- Each crane boom has two of these rope anchors, at its middle and at its nose. One rope pulls from above, and one from each side.
- Datum: the top of the boom, at the bolt's centre.
- The boom is 50 mm wide with 20 mm rounded corners and has a 10.5 mm upright hole.
- On top, a 24 mm round rope fitting is held by the same bolt.
- Side ropes end in forked jaws with an 8.4 mm gap and an upright 6 mm pin, 46 mm either side of centre.
- Each side rope pulls up to 1.8 kN, nearly along the boom. One may be slack, and the anchor must still not swivel.
- The nose anchor is moved to another hole for a shorter boom, so it must come off easily.
- 300 a year, used outdoors.

The forked jaws decide the ears: 8 mm thick to fit the 8.4 mm gap, with 6.6 mm holes for the pins. At 1.8 kN the pin bears with 1,800 / (6 × 8) = 38 MPa, which aluminium 6061 takes easily, so I mill the anchor from that and anodise it.

One slack rope would turn a flat plate round its bolt. So the underside has a groove, 46.8 mm wide and 12 mm deep, that drops over the boom's rounded back and keys it along 60 mm. Undo the one bolt and it lifts off, ready for the other hole.

Above the boom only 8 mm of metal remains under the rope fitting, which keeps weight off the nose. The ears start at the groove's lower edge, so the side ropes pull beside the boom. They are 26 mm wide and run into the pad with 6.5 mm radii.

The part in OpenSCAD (millimetres):

```openscad
// Wing plate.

$fn = 96;

SIDES = [-1, 1];
CLEAR_6 = 6.6;
CLEAR_10 = 10.5;
INSIDE_R = 6.5; // inside corners of milled outlines
WING_Y = 46;
WING_W = 26;
WING_T = 8;
WING_L = 60;
WING_PAD_W = 56;
WING_SEAT_W = 46.8; // the groove straddles the boom's back and keys the anchors against turning
WING_DROP = 12;
PAD_R = 3;

length = WING_L;
height = WING_T;
ear = WING_T;
eps = 0.01;

module pad(length, height) {
    translate([0, 0, -WING_DROP])
        linear_extrude(height)
            offset(r = PAD_R)
                square([length - 2 * PAD_R, WING_PAD_W - 2 * PAD_R], center = true);
}

module inside_corner() {
    difference() {
        translate([-eps, -eps])
            square(INSIDE_R + eps);
        translate([INSIDE_R, INSIDE_R])
            circle(r = INSIDE_R);
    }
}

module ears(ear) {
    translate([0, 0, -WING_DROP])
        linear_extrude(ear) {
            hull()
                for (side = SIDES)
                    translate([0, side * WING_Y])
                        circle(d = WING_W);

            for (mx = [0, 1], my = [0, 1])
                mirror([mx, 0])
                    mirror([0, my])
                        translate([WING_W / 2, WING_PAD_W / 2])
                            inside_corner();
        }
}

module seat() {
    translate([-length / 2 - eps, -WING_SEAT_W / 2, -WING_DROP - eps])
        cube([length + 2 * eps, WING_SEAT_W, WING_DROP + eps]);
}

difference() {
    union() {
        pad(length, WING_DROP + height);
        ears(ear);
    }

    seat();

    translate([0, 0, -eps])
        cylinder(d = CLEAR_10, h = height + 2 * eps);

    for (side = SIDES)
        translate([0, side * WING_Y, -WING_DROP - eps])
            cylinder(d = CLEAR_6, h = ear + 2 * eps);
}
```
